A belt is tensioned by shifting its motor 3 mm either way across a 20 mm aluminium plate. We need the loose piece behind that plate which the motor is screwed to.

It lies in a pocket 126 mm long, 115 wide and 10 deep, with 12 mm corner radii. The motor's shaft is the datum, in the pocket's middle at mid-travel. Four M8 screws on a 130 mm circle, at 45° to the pocket's sides, come through slots in the plate and reach 10 mm beyond its web. A pulley 80.1 mm across must pass through the middle when the motor is taken out. An M5 screw from the plate's edge pulls the piece outward along the pocket's length, 5 mm above the pocket's floor. The belt pulls with up to 490 N. Two per robot make 600 a year.

It works as a nut plate, so thread strength decides the material. In 10 mm of S235 the M8 screws engage over 1.25 times their diameter; aluminium would give weaker threads for repeated tensioning. The outline is laser-cut, and only the threads need further work.

At 120 × 114 mm the slide leaves 3 mm at each end of the pocket for its travel. Only 0.5 mm a side remains across, so the pocket guides it straight. The corners have the pocket's 12 mm radius.

An 84 mm hole passes the pulley. It leaves 15 mm of steel at the sides and 18 mm at the ends. The M5 draw thread runs through one of those ends, midway in the thickness, with 2.5 mm of steel either side of it.

The model, in OpenSCAD:

```openscad
// Motor slide.

$fn = 96;

eps = 0.5;

WRIST_MOTOR_PCD = 130;
WRIST_MOTOR_M = 8;

MOTOR_SLIDE_L = 120;
MOTOR_SLIDE_W = 114;
MOTOR_SLIDE_T = 10;
MOTOR_SLIDE_R = 12;
PULLEY_WAY = 84;
TENSIONER_M = 5;

module rounded(length, width, r) {
    offset(r = r)
        square([length - 2 * r, width - 2 * r], center = true);
}

module motor_bolts() {
    for (angle = [45 : 90 : 315])
        rotate([0, 0, angle])
            translate([WRIST_MOTOR_PCD / 2, 0, -eps])
                cylinder(d = WRIST_MOTOR_M, h = MOTOR_SLIDE_T + 2 * eps);
}

module tensioner_hole() {
    translate([PULLEY_WAY / 2 - eps, 0, MOTOR_SLIDE_T / 2])
        rotate([0, 90, 0])
            cylinder(d = TENSIONER_M, h = (MOTOR_SLIDE_L - PULLEY_WAY) / 2 + 2 * eps);
}

module motor_slide() {
    difference() {
        linear_extrude(MOTOR_SLIDE_T)
            rounded(MOTOR_SLIDE_L, MOTOR_SLIDE_W, MOTOR_SLIDE_R);
        translate([0, 0, -eps])
            cylinder(d = PULLEY_WAY, h = MOTOR_SLIDE_T + 2 * eps, $fn = 192);
        motor_bolts();
        tensioner_hole();
    }
}

motor_slide();
```
